Sixteen of these join the walls of a small copper chest to its legs, which makes 48,000 a year.

- Joint: 0.8 mm copper wall outside, 1 mm copper leg inside, both with 2.7 mm holes.
- Load: up to 20 N in shear, when a leg catches as the full chest is dragged.
- The outer end is on show and should look like coppersmith's work. It is polished with the wall.
- Above the upper holes hangs the shut lid. Its metal edge begins 3.8 mm above the hole's centre and 2.2 mm off the wall; its felt begins 4.3 mm above the centre and 0.7 mm off.
- Inside, 3 mm felt is glued over the joint, so the inner end may stand out 1 mm at most.
- It is closed inside a thin folded shell, where there is little room for a heavy anvil.

At 48,000 a year the rivet is cold headed from copper wire, and it takes the same polish as the wall. The shank is 2.5 mm, so 20 N in shear is only 4 MPa.

The head is 8 mm across: a 1.2 mm rim with a 1.3 mm dome set in from it by 0.6 mm. Its 4 mm radius stays below the lid's felt, and where the head passes under the lid's metal edge only the low rim is left.

The tail is hollow, with a 1.7 mm bore. A solid tail would have to be upset with heavy blows against a thin shell; this one rolls outward under a light tool. Closed, it is 3.75 mm wide, which covers the 2.7 mm hole, and 0.5 mm high, so the felt lies over it. The grip is 1.8 mm, the two sheets together.

CAD program (FreeCAD, mm):

```python
"""Wall rivet."""

import math

import FreeCAD as App
import Part
from FreeCAD import Vector

SHEET = 0.8
RIVET_D = 2.5
RIVET_HEAD = (8, 1.2, 1.3)
HEAD_STEP = 0.6
TAIL_D, TAIL_BORE, TAIL_H = 1.5 * RIVET_D, 1.7, 0.5  # the hollow tail, rolled over
LEG_T = 1


def shank(grip, closed):
    """A rivet's shank down from z = 0, with its hollow tail rolled over, or still straight."""
    straight_l = TAIL_H * (TAIL_D**2 - TAIL_BORE**2) / (RIVET_D**2 - TAIL_BORE**2)
    tail_d = TAIL_D if closed else RIVET_D
    tail_l = TAIL_H if closed else round(straight_l, 1)
    stem = Part.makeCylinder(RIVET_D / 2, grip, Vector(0, 0, -grip))
    base = Vector(0, 0, -grip - tail_l)
    tail = Part.makeCylinder(tail_d / 2, tail_l, base).cut(
        Part.makeCylinder(TAIL_BORE / 2, tail_l, base)
    )
    return stem.fuse(tail)


closed = True
grip = SHEET + LEG_T

head_d, rim_h, dome_h = RIVET_HEAD
crown, foot = Vector(0, 0, rim_h + dome_h), Vector(head_d / 2 - HEAD_STEP, 0, rim_h)
rim_r = HEAD_STEP / 2
dome_r = (foot.x**2 + dome_h**2) / (2 * dome_h)
half_angle = math.asin(foot.x / dome_r) / 2
dome_mid = Vector(
    dome_r * math.sin(half_angle),
    0,
    crown.z - dome_r * (1 - math.cos(half_angle)),
)

rim_x = head_d / 2 - rim_r
rim_mid = rim_r * math.sqrt(0.5)
origin = Vector(0, 0, 0)
bottom_in, bottom_out = Vector(rim_x, 0, 0), Vector(head_d / 2, 0, rim_r)
top_out, top_in = Vector(head_d / 2, 0, rim_h - rim_r), Vector(rim_x, 0, rim_h)

profile = Part.Wire(
    [
        Part.LineSegment(origin, bottom_in).toShape(),
        Part.Arc(
            bottom_in, Vector(rim_x + rim_mid, 0, rim_r - rim_mid), bottom_out
        ).toShape(),
        Part.LineSegment(bottom_out, top_out).toShape(),
        Part.Arc(
            top_out, Vector(rim_x + rim_mid, 0, rim_h - rim_r + rim_mid), top_in
        ).toShape(),
        Part.LineSegment(top_in, foot).toShape(),
        Part.Arc(foot, dome_mid, crown).toShape(),
        Part.LineSegment(crown, origin).toShape(),
    ]
)
head = Part.Face(profile).revolve(origin, Vector(0, 0, 1), 360)
rivet = head.fuse(shank(grip, closed)).removeSplitter()

result = rivet
Part.show(result)
```
